- Covers the top, outer end and underside of a belt wheel that overhangs a frame. Separate flat plates will be cemented to its two side edges; the inward side stays open for the belt.
- Datum: the underside of the wheel's bracket, below the wheel's axis, in the belt's mid-plane; x runs outward, y back, z up.
- Wheel: 42 mm across, axis at z = 44.3, adjustable by ±2.5 mm along x. Its axle reaches from y = -10 to y = 38.
- Bracket: out to x = 21, up to z = 60. In its underside are two M3 threads at x = ±10, y = 4.
- The frame's end face is at x = -25.
- Load: knocks by hand. It comes off to adjust or change the belt.
- 50 a year.

Three sides in a row can be one strip with two bends. Acrylic sheet, 3 mm thick, is laser-cut flat with its holes, then bent hot to an inside radius of 3 mm. No mould is needed for 50 a year, and the straight edges give the side plates a clean joint.

The strip is 57 mm wide, which leaves 5 mm in front of the axle and 4 mm behind it. Its outer wall stands 25 mm from the wheel's axis. With the belt fully tensioned, the flange still clears it by 25 - 21 - 2.5 = 1.5 mm. The upper leg lies at z = 72, nearly 7 mm above the wheel.

The lower leg goes under the bracket and has two 3.4 mm holes for M3 screws from below, so the hood pulls off outward once they are out. Both legs end at x = -22, 3 mm short of the frame.

The model, in CadQuery:

```python
"""Idler hood. Here y = 0 is its front edge, 15 mm in front of the belt's mid-plane; x and z are as in the brief."""

import cadquery as cq

CLEAR = {3: 3.4, 4: 4.5, 5: 5.5, 6: 6.6}
HOOD_BOLT_X = (-10, 10)
HOOD_BOLT_Y = 24
COVER_T, COVER_X, COVER_H, COVER_DEEP, IDLER_HOOD = 3, (-22, 28), 78, 43, 57

width = IDLER_HOOD
bolt_y = COVER_DEEP - HOOD_BOLT_Y
length = COVER_X[1] - COVER_X[0]

# The bends have inside radius COVER_T
inside = (
    cq.Workplane("XY", origin=(COVER_X[0], 0, 0))
    .box(length - COVER_T, width, COVER_H - 2 * COVER_T, centered=False)
    .edges("|Y and >X")
    .fillet(COVER_T)
)

strip = (
    cq.Workplane("XY", origin=(COVER_X[0], 0, -COVER_T))
    .box(length, width, COVER_H, centered=False)
    .edges("|Y and >X")
    .fillet(2 * COVER_T)
    .cut(inside)
)

# Bolt holes, through the lower flange only
bolt_holes = (
    cq.Workplane("XY")
    .pushPoints([(x, bolt_y) for x in HOOD_BOLT_X])
    .circle(CLEAR[3] / 2)
    .extrude(-COVER_T)
)

result = strip.cut(bolt_holes)
```
